- Purpose: grip and wear layer under an exoskeleton's aluminium foot plate.
- Plate's underside: 130 mm wide, from 85 mm behind the ankle axis to 175 mm ahead, corners R32. It is flat to 95 mm ahead, then curves up at R140 to 17° and runs on straight to the toe.
- Four countersunk screw heads lie flush in the flat part and must be covered.
- Height: the plate may stand at most 6 mm off the floor.
- Load: 3.3 kN at a step, flat or rolling over the curve, with some twisting underfoot.
- Surroundings: smooth laboratory floor, where hydraulic oil may drip.
- Must be replaceable when worn.
- Demand: 4 a year.

Oil on the floor points to nitrile rubber. A moulded sole would need a tool for four pieces a year, so this one is cut from flat 4 mm sheet and glued on.

The sheet follows the toe without forming: on R140 its surface stretches by only 2 / 142 = 1.4 %. The blank is 260 × 128 mm with R32 corners. Its length is measured along the curve, and it lies 1 mm inside the plate's sides and heel, so no edge stands proud to catch and peel.

Pressure is low on the flat part: with 3.3 kN on roughly 128 × 170 mm it is 0.15 MPa. Rolling over the curve is the harder case. The rubber then gives by about 0.2 mm and bears on a strip some 16 mm wide, so the pressure is 3300 / (128 × 16) = 1.6 MPa. Solid nitrile rubber carries both, so 4 mm is there for wear and grip rather than cushioning. The sheet has no holes and covers the screw heads, which keeps metal off the floor.

A smooth sole would miss its grip on oil: the film could not escape from under it and the wearer could slip. The underside therefore has 25 grooves across its full width, 2 mm deep, 3 mm wide and 10 mm apart from middle to middle, cut into the flat sheet before gluing. Oil under the 7 mm ribs between them has at most 3.5 mm to go to a groove, against up to 64 mm to the side of a smooth sole. The grooves leave 2 mm of rubber over the screw heads and 70 % of the surface to bear, which raises the pressure on the flat part to about 0.2 MPa. On the curve two grooves can lie within the 16 mm strip and leave 10 mm of it to bear, so the pressure there reaches 3300 / (128 × 10) = 2.6 MPa. Both are still easy for the rubber. When the grooves are worn away, the sole is due for replacement.

The model, in FreeCAD:

```python
"""Sole."""

import math
import FreeCAD as App
import Part
from FreeCAD import Vector

FOOT_W = 130
FOOT_TOE = -175
FOOT_HEEL = 85
FOOT_R = 32
SOLE_T = 4
ROCKER_Y, ROCKER_R, ROCKER_ANGLE = -95, 140, 17
GROOVE_W, GROOVE_DEPTH, GROOVE_PITCH = 3, 2, 10  # across the underside, to let oil out


def k_factor(radius, t):
    return 0.38 if radius <= t else 0.43 if radius <= 3 * t else 0.5


def allowance(angle, radius, t):
    return math.radians(abs(angle)) * (radius + k_factor(radius, t) * t)


def fold(blank, t, bend):
    """A sheet piece from its blank and its bend, which runs along y."""
    middle, angle, radius = bend
    zone, height = allowance(angle, radius, t), t + radius
    start, end = middle - zone / 2, middle + zone / 2
    heel = blank.common(Part.makeBox(1000, 1000, 1000, Vector(start - 1000, -500, -500)))
    toe = blank.common(Part.makeBox(1000, 1000, 1000, Vector(end, -500, -500)))
    section = [f for f in heel.Faces if abs(f.CenterOfMass.x - start) < 1e-6][0]
    curve = section.revolve(Vector(start, 0, height), Vector(0, -1, 0), angle)
    at = App.Placement(Vector(start, 0, height), App.Rotation(Vector(0, 1, 0), -angle))
    at = at * App.Placement(Vector(-end, 0, -height), App.Rotation())
    return heel.multiFuse([curve, toe.transformed(at.toMatrix())]).removeSplitter()


def flat_sole():
    """x runs toward the toe, from the ankle."""
    zone = allowance(ROCKER_ANGLE, ROCKER_R, SOLE_T)
    slope = math.radians(ROCKER_ANGLE)
    toe = -ROCKER_Y + zone + (ROCKER_Y - FOOT_TOE - ROCKER_R * math.sin(slope)) / math.cos(slope)
    heel = 1 - FOOT_HEEL
    blank = Part.makeBox(round(toe - 2) - heel, FOOT_W - 2, SOLE_T, Vector(heel, 1 - FOOT_W / 2, 0))
    corners = [e for e in blank.Edges if e.BoundBox.ZLength > SOLE_T / 2]
    return blank.makeFillet(FOOT_R, corners), SOLE_T, (zone / 2 - ROCKER_Y, ROCKER_ANGLE, ROCKER_R)


def make_grooves():
    """Cutters for the underside, each square to the sheet where it lies, round the bend too."""
    blank, t, (middle, angle, radius) = flat_sole()
    zone, height = allowance(angle, radius, t), t + radius
    start, end = middle - zone / 2, round(blank.BoundBox.XMax)
    tool = Part.makeBox(GROOVE_W, 2 * FOOT_W, GROOVE_DEPTH + 1, Vector(-GROOVE_W / 2, -FOOT_W, 0))
    found = []
    for x in range(1 - FOOT_HEEL + GROOVE_PITCH, end, GROOVE_PITCH):
        bent = min(max(x - start, 0), zone)  # length of the bend that lies before the groove
        at = App.Placement(Vector(start, 0, height), App.Rotation(Vector(0, 1, 0), -angle * bent / zone))
        at = at * App.Placement(Vector(x - start - bent, 0, -height - 1), App.Rotation())
        found.append(tool.transformed(at.toMatrix()))
    return found


sole = fold(*flat_sole())
sole = sole.cut(make_grooves())

result = sole
Part.show(result)
```
